Inside a robot joint, a circuit board and a small bearing need a stand over the brake and encoders. Datum: rear face of the bearing plate, z rearward.

- Plate: a raised ring, 60.6 mm across and 1.5 mm high; M2.5 threads at x = ±34.7, y = ±12 mm.
- To be cleared: brake 58 × 12 mm; encoder board at z = 18 to 19.6, which can be notched, on four 5.5 mm hexagon pillars at radius 39.5 mm on the diagonals, with screw heads up to z = 22.6; a turning ring 56 mm across up to z = 22.5, and its hub, 21.4 mm, up to 25.9.
- Bearing: 15 × 21 × 4 mm from z = 27.2, true to the raised ring.
- Above the bearing: a plastic wire guard, 21 mm, 4.5 mm deep, secured by a 1.5 mm cross pin from the -y side at z = 33.7, opposite the prong to which the wires are tied.
- Drive board: underside at z = 29.5, four M3 at radius 39.5 mm on the diagonals, centre hole 24.5 mm. Its transistors need a heat path through a 4 mm soft pad.

It enters through an 89.4 mm opening with flats 38.8 mm (x) and 36.5 mm (y) from the axis. Make 900 yearly.

The bearing must run true to the raised ring, so I turn both seats in one cup of 6061 and then mill away what isn't needed. Aluminium also carries the transistors' heat down to the bearing plate, which a moulded stand would not.

Four legs remain, 7 mm wide, in line with the plate's threads. Between them the encoder board and its wires have room. The legs start outside radius 30.3 mm, 2.3 mm clear of the turning ring, and the 2.5 mm deck begins at z = 23.5, 1 mm above it and 0.9 mm above the heads of the encoder board's screws.

Four corner pads lift the drive board 3.5 mm off the deck. That squeezes the 4 mm heat pad by 0.5 mm, enough for contact without bending the board. The long M2.5 screws seat 5 mm down in counterbores, which keeps their heads well away from the board.

The hub is 24 mm across, so it passes the board's hole. It holds the bearing, then the wire guard, and is drilled through one side for the cross pin.

CAD program (OpenSCAD, mm):

```openscad
// Large board carrier. z = 0 is at the output end of the joint's housing; the brief's datum, the plate's rear face, is at z = 67.5.

$fn = 192;
eps = 0.01;

PIN_GRIP = 0.02; // interference of a pressed dowel
BULKHEAD = 6;
REGISTER = 0.01; // interference of the bearing in its bore, on the diameter
POST_ANGLES = [45, 135, 225, 315];
LONG_PILLAR = 18;
BOARD_T = 1.6;
RING_H = 4.9;
RING_GAP = 1.4;
HUB_PIN_D = 1.5;
HUB_PIN_L = 4;
// board carrier: its legs, its deck, and the room under the drive board
LEG_H = 23.5;
LEG_W = 7;
DECK_T = 2.5;
DECK_GAP = 3.5;
KERB_W = 1.3;
// section of the cable tube's bearing
TUBE_BEARING_H = 3;
TUBE_BEARING_W = 4;
GUARD_PLUG = 4.5;
GUARD_PIN_Z = 2.5;

tube = 15;
gear_l = 29;
spline_z = -1.5;
stack = 14;
coil = 5;
web = 5;
brake_d = 58;
post_r = 39.5;
plate_r = 43.5;
flat_x = 38;
flat_y = 35.7;
leg_y = 12;
leg_sunk = 5; // counterbores that keep the heads of the board carrier's screws below its deck

CLEAR = 2.9;
HEAD = 4.5;
HEAD_PLAY = 0.5; // in a counterbore

// levels of the stack, from the output to the cap
seat_z = spline_z + gear_l;
stack_z = seat_z + BULKHEAD + 1 + coil;
plate_z = stack_z + stack + coil + 1;
pad_z = plate_z + 3;
brake_z = pad_z + web;
reader_z = brake_z + LONG_PILLAR;
code_z = reader_z + BOARD_T + RING_GAP;
deck_z = brake_z + LEG_H + DECK_T;
drive_z = deck_z + DECK_GAP;
steady_z = code_z + RING_H + 1.3; // the cable tube's bearing
steady_d = tube + 2 * TUBE_BEARING_H;
guard_z = steady_z + TUBE_BEARING_W;
kerb_r = brake_d / 2 + KERB_W;
hub_r = steady_d / 2 + 1.5;

seat = (steady_d - REGISTER) / 2;
room = tube / 2 + 4.6;
under = deck_z - DECK_T;
top = guard_z + GUARD_PLUG;

// From the axis to the inner sides of the four pads on which the drive board lies.
carrier_corner = post_r * cos(45) - 3.5;

module outline() {
    intersection() {
        circle(plate_r);
        square([2 * flat_x, 2 * flat_y], center = true);
    }
}

module deck() {
    translate([0, 0, under])
        linear_extrude(DECK_T)
            outline();
}

module hub() {
    translate([0, 0, deck_z - eps]) {
        cylinder(r = room + 1.7, h = drive_z - 1.5 - deck_z + eps);
        cylinder(r = hub_r, h = top - deck_z + eps);
    }
}

module pads() {
    translate([0, 0, deck_z - eps])
        linear_extrude(DECK_GAP + eps)
            difference() {
                outline();
                for (a = [0, 90])
                    rotate(a)
                        square([2 * carrier_corner, 3 * plate_r], center = true);
            }
}

module legs() {
    translate([0, 0, brake_z])
        linear_extrude(LEG_H + eps)
            difference() {
                intersection() {
                    outline();
                    for (y = [-leg_y, leg_y])
                        translate([0, y])
                            square([3 * plate_r, LEG_W], center = true);
                }
                circle(kerb_r);
            }
}

// Room for the tube below, then the bearing seat with its shoulder and lead-in.
module bore() {
    rotate_extrude()
        polygon([
            [0, under - eps],
            [room, under - eps],
            [room, steady_z - 0.8],
            [seat - 0.8, steady_z - 0.8],
            [seat - 0.8, steady_z],
            [seat, steady_z],
            [seat, top - 0.3],
            [seat + 0.3, top],
            [seat + 0.3 + eps, top + eps],
            [0, top + eps]
        ]);
}

module carrier_holes() {
    for (x = [-1, 1], y = [-1, 1])
        translate([x * (flat_x - 3.3), y * leg_y, 0]) {
            translate([0, 0, brake_z - eps])
                cylinder(d = CLEAR, h = deck_z - brake_z + 2 * eps);
            translate([0, 0, deck_z - leg_sunk])
                cylinder(d = HEAD + HEAD_PLAY, h = leg_sunk + eps);
        }
}

module post_holes() {
    for (a = POST_ANGLES)
        rotate(a)
            translate([post_r, 0, under - eps])
                cylinder(r = 1.5, h = drive_z - under + 2 * eps);
}

// Through the carrier's hub, opposite the prong. It holds the guard against the twist and the push of the wires.
module guard_pin() {
    rotate(270)
        translate([hub_r - HUB_PIN_L, 0, guard_z + GUARD_PIN_Z])
            rotate([0, 90, 0])
                cylinder(d = HUB_PIN_D - PIN_GRIP, h = HUB_PIN_L + eps);
}

difference() {
    union() {
        deck();
        hub();
        pads();
        legs();
    }
    bore();
    carrier_holes();
    post_holes();
    guard_pin();
}
```
